This cover closes the battery case on the wrist of a sensor glove. The wearer rests that side of the wrist on tables.

Requirements, measured from the middle of the case's rim:

- The rim is 33.4 × 41.9 mm outside, with 1.7 mm corners and walls 1.2 mm thick.
- Two round ears, 6 mm across, stand at 18.5 mm to each side, halfway along. Each holds an M2 insert, 4 mm long and flush with the rim.
- The screws are M2 × 5 with 4 mm heads.
- A foam pad is stuck to the inner face and presses on the cell in a gap of 0.8 mm. The lid must not bow through that gap.
- Load: 50 N spread over the outer face.
- It comes off for each wash and touches skin and sleeves.
- Ten a year.

Thickness is the main choice, and load and screws pull it opposite ways. At 2 mm, taken as a beam over the 31 mm between the walls, the lid carries 50 × 31 / 8 = 194 N·mm on a section of 26 mm³. That is 7 MPa, little for sintered PA12, and the bow stays under 0.5 mm. An M2 × 5 screw then still has 3 mm of thread in its insert. A thicker lid would eat into that.

The outline repeats the rim and its ears, so no edge overhangs to catch a sleeve. The outer edge has a 0.6 mm chamfer for the skin. On the 6 mm ears this leaves a flat 4.8 mm across, enough for the 4 mm heads.

The holes are 2.4 mm, which lets the screws find inserts that were set by hand. The inner face is plain, so the pad sticks anywhere on it. The lid is printed in the same nylon powder process as small one-off housings generally are, with no tooling.

CAD program (FreeCAD, mm):

```python
"""Cell lid. The middle of the case's rim is at (0, 19.25, 0) here; the inner face lies on z = 0 and the outer face is up."""

import FreeCAD as App
import Part
from FreeCAD import Vector

CELL_W = 30
CELL_L = 37
CELL_PLAY = 0.5
LEAD_ROOM = 2
CASE_WALL = 1.2
LID_T = 2
CASE_W = CELL_W + 2 * (CELL_PLAY + CASE_WALL)
CASE_L = CELL_L + CELL_PLAY + LEAD_ROOM + 2 * CASE_WALL
SCREW_HOLE = 2.2
BOSS_D = 6
LEAD_IN = 0.3
CASE_MIDDLE = (CELL_L + LEAD_ROOM - CELL_PLAY) / 2
LID_SCREWS = [(side * (CASE_W / 2 + BOSS_D / 2 - CASE_WALL), CASE_MIDDLE) for side in (-1, 1)]


def slot_face():
    x = LID_SCREWS[1][0]
    r = BOSS_D / 2
    low, high = CASE_MIDDLE - r, CASE_MIDDLE + r
    edges = [
        Part.LineSegment(Vector(-x, low, 0), Vector(x, low, 0)).toShape(),
        Part.Arc(Vector(x, low, 0), Vector(x + r, CASE_MIDDLE, 0), Vector(x, high, 0)).toShape(),
        Part.LineSegment(Vector(x, high, 0), Vector(-x, high, 0)).toShape(),
        Part.Arc(Vector(-x, high, 0), Vector(-x - r, CASE_MIDDLE, 0), Vector(-x, low, 0)).toShape(),
    ]
    return Part.Face(Part.Wire(edges))


lid = Part.makeBox(CASE_W, CASE_L, LID_T, Vector(-CASE_W / 2, CASE_MIDDLE - CASE_L / 2, 0))
corners = [e for e in lid.Edges if e.BoundBox.ZLength > LID_T / 2]
lid = lid.makeFillet(CASE_WALL + CELL_PLAY, corners)
lid = lid.fuse(slot_face().extrude(Vector(0, 0, LID_T))).removeSplitter().Solids[0]

rim = [e for e in lid.Edges if e.CenterOfMass.z > LID_T - 0.01]
lid = lid.makeChamfer(2 * LEAD_IN, rim)

for x, y in LID_SCREWS:
    lid = lid.cut(Part.makeCylinder(SCREW_HOLE / 2 + 0.1, LID_T, Vector(x, y, 0)))

result = lid
Part.show(result)
```
